A sweeper's roller brush is carried at its undriven end by a short stub, which comes away with its arm when the brush is changed. Count from the inner face of the stub's only bearing, a sealed double-row 25 × 52 × 20.6 that lies outboard. Inboard, the arm's plate fills the first 10 mm and has a 44 mm hole. The brush's hub, with a 25 mm bore and a keyway for an 8 × 7 × 40 key, sits from 29 to 94 mm.

An M10 × 20 screw on a wide washer 2.5 mm thick holds the hub, and another the bearing. The brush loads the hub about 61 mm inboard with 90 N, and 500 N when it strikes a stone, at 560 rpm in wet dust. The yearly need is 300.

Everything hangs on one bearing, so the stub has to be stiff and firmly clamped to it. It is turned from C45, with one milled keyseat, and phosphated.

A 30 mm collar, 29 mm long, keeps hub and bearing apart and passes through the arm's hole with 7 mm all round. Both neighbours are drawn against it by their end screws. The shaft ends 0.5 mm short of each, so the washers press on hub and inner ring and not on the shaft.

At the bearing's shoulder a stone's blow gives 500 × 61 = 30.5 N m, or 20 MPa on 25 mm. Size is set by the bearing and hub, not by strength.

The bearing's seat is 25.01 mm for a press fit. Its last few millimetres drop to 24.98, so the ring starts by hand. The hub's seat is 24.98 too and slides off. M10 threads 19 mm deep in both ends take the screws with room to spare.

The model, in FreeCAD:

```python
"""Idler shaft, along Z. z is counted from the middle of the machine: the bearing's inner face is z = 374, and inboard is -Z."""

import math
import FreeCAD as App
import Part
from FreeCAD import Vector

PITCH = {3: 0.5, 4: 0.7, 5: 0.8, 6: 1, 8: 1.25, 10: 1.5, 12: 1.75}
KEYS = {14: (5, 5, 3, 2.3), 20: (6, 6, 3.5, 2.8), 25: (8, 7, 4, 3.3), 30: (8, 7, 4, 3.3)}  # DIN 6885: wide, high, depth in shaft and in hub
ARM_Y = (364, 374)
CORE_Y = 320
ROLLER_KEYS = [(25, 315, 40), (25, 405.5, 20)]
ROLLER_BEARING, ROLLER_HUB_Y = (25, 52, 20.6), (280, CORE_Y + 1, 345)  # 3205, two rows, so that each stub stands by itself; hub: its cone's tip, its flange, its seat on the stub


def blind_taps(d, centres, mouth, floor):
    """Threads from mouth to floor, with the tap drill three pitches deeper."""
    down = Vector(0, 0, math.copysign(1, floor - mouth))
    drill = round(d - PITCH[d] + 0.01, 1)
    tools = []
    for x, y in centres:
        tools.append(Part.makeCylinder(d / 2, abs(floor - mouth), Vector(x, y, mouth), down))
        tools.append(Part.makeCylinder(drill / 2, 3 * PITCH[d], Vector(x, y, floor), down))
    return tools


def spin(points):
    """Revolves the outline (r, z) about Z; a third number is that corner's chamfer."""
    corners = [Vector(p[0], 0, p[1]) for p in points]
    cut = []
    for k, p in enumerate(points):
        here = corners[k]
        if len(p) > 2:
            for q in (corners[k - 1], corners[(k + 1) % len(points)]):
                cut.append(here + (q - here).normalize() * p[2])
        else:
            cut.append(here)
    face = Part.Face(Part.makePolygon(cut + cut[:1]))
    return face.revolve(Vector(0, 0, 0), Vector(0, 0, 1), 360)


def keyseat(d, middle, length):
    """A key's seat, to sink into the +X side of a shaft."""
    wide, _, deep, _ = KEYS[d]
    x, w = d / 2 - deep, wide / 2
    low, high = middle - (length - wide) / 2, middle + (length - wide) / 2
    a, b = Vector(x, w, low), Vector(x, w, high)
    c, e = Vector(x, -w, high), Vector(x, -w, low)
    slot = Part.Wire([
        Part.LineSegment(a, b).toShape(),
        Part.Arc(b, Vector(x, 0, high + w), c).toShape(),
        Part.LineSegment(c, e).toShape(),
        Part.Arc(e, Vector(x, 0, low - w), a).toShape(),
    ])
    return Part.Face(slot).extrude(Vector(deep + 1, 0, 0))


end = ARM_Y[1] + ROLLER_BEARING[2] - 0.5
keys = ROLLER_KEYS[:1]

tip, collar, shoulder, r = ROLLER_HUB_Y[0] + 0.5, ROLLER_HUB_Y[2], ARM_Y[1], ROLLER_BEARING[0] / 2
seat = shoulder + ROLLER_BEARING[2] - 4
shaft = spin([(0, tip), (r - 0.01, tip, 0.5), (r - 0.01, collar), (15, collar, 0.5), (15, shoulder, 0.5), (r + 0.005, shoulder), (r + 0.005, seat), (r - 0.01, seat + 2), (r - 0.01, end, 0.5), (0, end)])
for mouth, deep in ((tip, 19), (end, -19)):
    for tool in blind_taps(10, [(0, 0)], mouth, mouth + deep):
        shaft = shaft.cut(tool)
for key in keys:
    shaft = shaft.cut(keyseat(*key))

result = shaft
Part.show(result)
```
